Please design the tube round the lead screw of an underwater linear actuator. Two are needed a year. It is full of oil at sea pressure, with at most 0.7 bar over the water outside.

Measured from the tube's fore end:
- A bearing block enters 16 mm. It is 33.9 across, stepping up to 35.4 near its collar, with an O-ring 11 to 13 in. A retainer, 33.6 across, follows to 22.
- A nut 27.4 across travels between 22 and 164.
- A gland enters the aft end, at 182, by 18 mm. It is 27.9 across, stepping up to 29.4, with an O-ring 10 to 13 from that end.

Block and gland have two M3 threads each, opposite one another, 4.5 from the tube's ends.

The actuator swings 3° about a ball 158 ahead of the fore end. An edge of the tail fairing lies 32 mm from its centre line, level with 92 on the tube. If the nut runs into the gland, it pushes with 1,300 N.

What shapes the outside is the fairing's edge. At 92 from the fore end the tube is 250 from the ball, so 3° moves it 13 mm sideways. A straight 42 mm tube would need 34 mm and touch. I keep 42 over the bearing block and then taper to 35, so the radius there is 18 and about 1 mm stays free.

Inside, a 34 bore takes block and retainer, and a 28 bore from 23 onward guides nothing but clears the nut. Both mouths are 1.5 wider for 7 mm and close over a 2 mm cone. The screw holes lie in those wider mouths, so no O-ring is dragged across a hole's edge on its way in.

Two countersunk M3 screws hold each end. If the nut hits the gland, each carries 650 N. The countersink leaves 1.1 mm of the 2.75 mm wall straight, and on that alone the screw presses with about 200 MPa at most. 6061-T6 yields at about 275 MPa, so it bears that.

The tube is turned and bored in 6061, then drilled and anodised.

The model, in build123d:

```python
"""Screw tube, along z from the ball that it swings about: its fore end lies at z = 158, its aft end at 340."""

import math
from collections import namedtuple
from build123d import *

ACT_D = 42
ACT_BORE = 34
ACT_TUBE_D = 35
ACT_TUBE_BORE = 28
ACT_STROKE = 120
ACT_RELIEF, ACT_MOUTH_L, ACT_LEAD_IN = 1.5, 7, 2  # each bore is so much wider at its mouth, so that no seal touches a cross hole on its way in
MOTOR_FACE = 138
ACT_SPIGOT, ACT_COLLAR, ACT_BLOCK_L, RETAINER_T, NUT_L = 16, 4, 36, 6, 22
NUT_HOME = MOTOR_FACE + ACT_BLOCK_L + RETAINER_T
GLAND_Z = NUT_HOME + NUT_L + ACT_STROKE
METRIC = {3: (0.5, 3.4, 5.5, 2.5), 4: (0.7, 4.5, 7, 3), 5: (0.8, 5.5, 8.5, 4), 6: (1, 6.6, 10, 5), 8: (1.25, 9, 13, 6), 10: (1.5, 11, 16, 8), 12: (1.75, 13.5, 18, 10)}
Drill = namedtuple("Drill", "at along d depth thread reach pitch sink bore", defaults=(0, 0, 0, 0, None))
Turned = namedtuple("Turned", "profile grooves threads", defaults=((), ()))


def clear(m, at, along, depth, sunk=False, bored=0):
    """A clearance hole for the screw M<m>, countersunk, or counterbored so deep."""
    return Drill(Vector(at), Vector(along), METRIC[m][1], depth, sink=round(2.24 * m, 2) if sunk else 0, bore=(METRIC[m][2] + 1, bored) if bored else None)


def drill(holes):
    """Cuts the holes out of the piece that is being built."""
    tools = []
    for h in holes:
        r = h.d / 2
        if h.thread:
            mouth = [(h.thread / 2, 0), (h.thread / 2, h.reach), (r, h.reach)]
        elif h.sink:
            mouth = [(h.sink / 2, 0), (r, h.sink / 2 - r)]
        elif h.bore:
            mouth = [(h.bore[0] / 2, 0), (h.bore[0] / 2, h.bore[1]), (r, h.bore[1])]
        else:
            mouth = [(r, 0)]
        shank = [(r, h.depth)] if h.depth > mouth[-1][1] else []
        half = Wire.make_polygon([(x, 0, z) for x, z in [(0, 0), *mouth, *shank, (0, h.depth + 0.6 * r)]])
        tools.append(Solid.revolve(Face(half), 360, Axis.Z).moved(Plane(h.at, z_dir=h.along).location))
    add(tools, mode=Mode.SUBTRACT)


def radial(angle, r, z=0):
    """A point at an angle from +y toward +x, and the way from it to the z axis."""
    out = Vector(math.sin(math.radians(angle)), math.cos(math.radians(angle)), 0)
    return out * r + (0, 0, z), -out


def profile(*points, edge=0.5):
    """The half section of a turned piece through (diameter, z), up the outside and down the bore, with its square edges chamfered."""
    corners, out = [Vector(d / 2, z) for d, z in points], []
    for before, here, after in zip(corners[-1:] + corners, corners, corners[1:] + corners[:1]):
        come, go = (here - before).normalized(), (after - here).normalized()
        sharp = edge and here.X > 0 and come.cross(go).Z > 0.99
        out += [here - come * edge, here + go * edge] if sharp else [here]
    return [(round(p.X, 3), round(p.Y, 3)) for p in out]


def half_section(points, grooves=()):
    with BuildSketch(Plane.XZ) as sketch:
        Polygon(*points, align=None)
        for g in grooves:
            with Locations((g.d / 2, g.start)):
                Rectangle(g.d / 2 if g.inside else 20, g.end - g.start, align=(Align.MAX if g.inside else Align.MIN, Align.MIN), mode=Mode.SUBTRACT)
    return sketch.sketch


def ring(outer, inner, start, end, edge=0.3):
    return Turned(profile((inner, start), (outer, start), (outer, end), (inner, end), edge=edge))


def mouth(bore, end, inward):
    """Diameters and stations of a relieved bore, from its end inward."""
    return [(bore + ACT_RELIEF, end), (bore + ACT_RELIEF, end + inward * ACT_MOUTH_L), (bore, end + inward * (ACT_MOUTH_L + ACT_LEAD_IN))]


ACT_JOINT = MOTOR_FACE + ACT_SPIGOT  # the tube begins a collar further on
ACT_PINS, ACT_PIN_Z = (0, 180), (ACT_JOINT - 4.5, ACT_JOINT + ACT_COLLAR + 4.5, GLAND_Z + 13.5)
TUBE_END = GLAND_Z + 18
SCREW_TUBE = Turned(profile((ACT_D, ACT_JOINT + ACT_COLLAR), (ACT_D, NUT_HOME + 6), (ACT_TUBE_D, NUT_HOME + 80), (ACT_TUBE_D, TUBE_END), *mouth(ACT_TUBE_BORE, TUBE_END, -1),
                            (ACT_TUBE_BORE, NUT_HOME + 1), (ACT_BORE, NUT_HOME + 1), *mouth(ACT_BORE, ACT_JOINT + ACT_COLLAR, 1)[::-1]))
SCREW_TUBE_PINS = [clear(3, *radial(a, d / 2, z), wall, sunk=True) for d, z, wall in ((ACT_D, ACT_PIN_Z[1], 4.5), (ACT_TUBE_D, ACT_PIN_Z[2], 3.5)) for a in ACT_PINS]
shape = SCREW_TUBE
holes = SCREW_TUBE_PINS
face_groove = None

with BuildPart() as piece:
    revolve(half_section(shape.profile, shape.grooves), Axis.Z)
    if face_groove:
        revolve(half_section(ring(*face_groove, edge=0).profile), Axis.Z, mode=Mode.SUBTRACT)
    if holes:
        drill(holes)

result = piece.part
```
